Side wall of a quadcopter's cage, holding the pilot's camera; 2,000 a year. Datum: main plate's top face, mid-craft; y rearward, z up.

- It fills the 2 mm between camera and posts.
- Main plate, 4 mm thick: slots 2.2 mm wide, 3 mm straight, at y = ±29.5.
- Top plate, 2 mm thick: upper face passes z = 39.2 at y = 0 and falls 15° rearward. From there along the slope, slots 2.2 mm wide, 5 mm straight, sit at −11.5 and 22; forward of −32.2 it is open.
- Camera: M2 pivot at y = −25, z = 27. A 4 mm peg, 6.5 mm away and reaching 1.8 mm in, stands 75° above rearward when level and 30° at full tilt, and pushes with 104 N. The lens reaches 27 mm from the pivot.
- Boards cross the wall within y = ±18; their screws, also in its plane, reach z = 18.
- Lamp board: 1.6 mm thick, front face y = 31.5, tab 4 mm high about z = 16.

Crashes are routine.

Everything this wall does lies in one plane, so it is a flat 2 mm plate routed from phenolic laminate. It has no handed features and serves on either side.

The boards pass through it, so it becomes an arch. The opening is 40 mm long and 22 mm high, 2 mm clear of the boards at each end and 4 mm above their screws.

Foot tabs are 3.5 mm high in the 4 mm plate, and roof tabs stop 0.2 mm under the top face, so no tab stands proud. Reliefs of 1.8 mm at their roots let the plates seat flat.

The peg runs in a curved slot 4.4 mm wide, whose ends stop the camera at 0 and 45°. The peg's push gives about 104 / (4 × 1.8) = 14 MPa of bearing pressure.

In front the plate rises into a horn beside the raised lens. A slot for the lamp board's tab, a long slot under the roof and three slanted gills complete it.

CAD program (build123d, mm):

```python
"""Cheek. Lies flat: x is the craft's y, y its height."""

import math
from build123d import *

TOP_T = 2
CHEEK_T = 2
M2_CLEAR = 2.2
ROOF_Z, ROOF_SLOPE = 39.2, 15
TAB_PLAY, TAB_RELIEF = 0.2, 1.8  # round reliefs at the tabs' roots
FOOT_TAB_Y, FOOT_TAB_L, FOOT_TAB_H = 29.5, 3, 3.5
ROOF_TABS_S, ROOF_TAB_L = (-11.5, 22), 5
HORN_S, CHEEK_END_S = -33, 37.5
CHEEK_FRONT = [(-33, 0, 0), (-35, 14, 8), (-34, 18, 6), (-36.5, 30, 1.5), (-46.5, 35.3, 2), (-49.5, 41, 2), (-39, 49.6, 2)]
CHEEK_REAR = [(35.5, 7, 4), (33, 0, 0)]
CHEEK_WINDOW = (20, 22, 5)  # half length, height, corner radius
GILLS = [(-37.3, 36, 4), (-35.2, 38.3, 5), (-32.8, 40.2, 5.5)]  # y, z, length
GILL_W, GILL_ANGLE = 1.3, -52
CHEEK_SLOT = (5, -9.5, 22, 2)  # s, depth under the roof, length, width
POST_Y = 25
PIVOT_Z = 27
CAMERA_TILT_MAX = 45
STOP_D, STOP_R, STOP_ANGLE, STOP_PLAY = 4, 6.5, 15, 0.2  # tilt stop behind the front post
BOARD_T = 1.6
LAMP_Y = 31.5
LAMP_Z = 16
LAMP_TAB_H = 4
SIN, COS = math.sin(math.radians(ROOF_SLOPE)), math.cos(math.radians(ROOF_SLOPE))


def roof_point(s, n):
    """(y, z) of a point s along the top plate and n above its upper face."""
    return s * COS + n * SIN, ROOF_Z - s * SIN + n * COS


def outline(corners, plane=Plane.XY):
    """A face through corners (x, y, radius)."""
    area = sum(a[0] * b[1] - b[0] * a[1] for a, b in zip(corners, corners[1:] + corners[:1]))
    corners = corners if area > 0 else corners[::-1]
    with BuildSketch(plane) as sketch:
        with BuildLine():
            FilletPolyline(*[c[:2] for c in corners], radius=[c[2] for c in corners], close=True)
        make_face()
    return sketch.sketch


def slots(rows):
    with BuildSketch() as sketch:
        for x, y, length, width, angle in rows:
            with Locations((x, y)):
                SlotOverall(length, width, rotation=angle)
    return sketch.sketch


half, height, radius = CHEEK_WINDOW
roof_tabs = [(*roof_point(s + way * ROOF_TAB_L / 2, n), 0) for s in ROOF_TABS_S
             for way, n in ((-1, -TOP_T), (-1, -TAB_PLAY), (1, -TAB_PLAY), (1, -TOP_T))]
foot_tab = lambda y: [(y + way * FOOT_TAB_L / 2, z, 0) for way, z in ((1, 0), (1, -FOOT_TAB_H), (-1, -FOOT_TAB_H), (-1, 0))]
corners = [*CHEEK_FRONT, (*roof_point(HORN_S, 0), 0.5), (*roof_point(HORN_S, -TOP_T), 0), *roof_tabs,
           (*roof_point(CHEEK_END_S, -TOP_T), 1), *CHEEK_REAR, *foot_tab(FOOT_TAB_Y),
           (half, 0, 0), (half, height, radius), (-half, height, radius), (-half, 0, 0), *foot_tab(-FOOT_TAB_Y)]
reliefs = [roof_point(HORN_S + TAB_RELIEF / 2, -TOP_T),
           *(roof_point(s + way * (ROOF_TAB_L + TAB_RELIEF) / 2, -TOP_T) for s in ROOF_TABS_S for way in (1, -1)),
           *((y * FOOT_TAB_Y + way * (FOOT_TAB_L + TAB_RELIEF) / 2, 0) for y in (1, -1) for way in (1, -1))]
s, n, length, width = CHEEK_SLOT
lamp_slot, level, play = BOARD_T + TAB_PLAY, 90 - STOP_ANGLE, math.degrees(STOP_PLAY / STOP_R)
with BuildPart() as cheek:
    extrude(outline(corners), CHEEK_T)
    with BuildSketch():
        with Locations(*reliefs):
            Circle(TAB_RELIEF / 2)
        with Locations((-POST_Y, PIVOT_Z)):
            Circle(M2_CLEAR / 2)
        SlotArc(Edge.make_circle(STOP_R, Plane((-POST_Y, PIVOT_Z, 0)), level - CAMERA_TILT_MAX + play, level - play), STOP_D + 2 * STOP_PLAY)
    extrude(amount=CHEEK_T, mode=Mode.SUBTRACT)
    extrude(slots([*((y, z, long, GILL_W, GILL_ANGLE) for y, z, long in GILLS),
                   (*roof_point(s, n), length, width, -ROOF_SLOPE),
                   (LAMP_Y + BOARD_T / 2, LAMP_Z, LAMP_TAB_H + lamp_slot, lamp_slot, 90)]), CHEEK_T, mode=Mode.SUBTRACT)

result = cheek.part
```
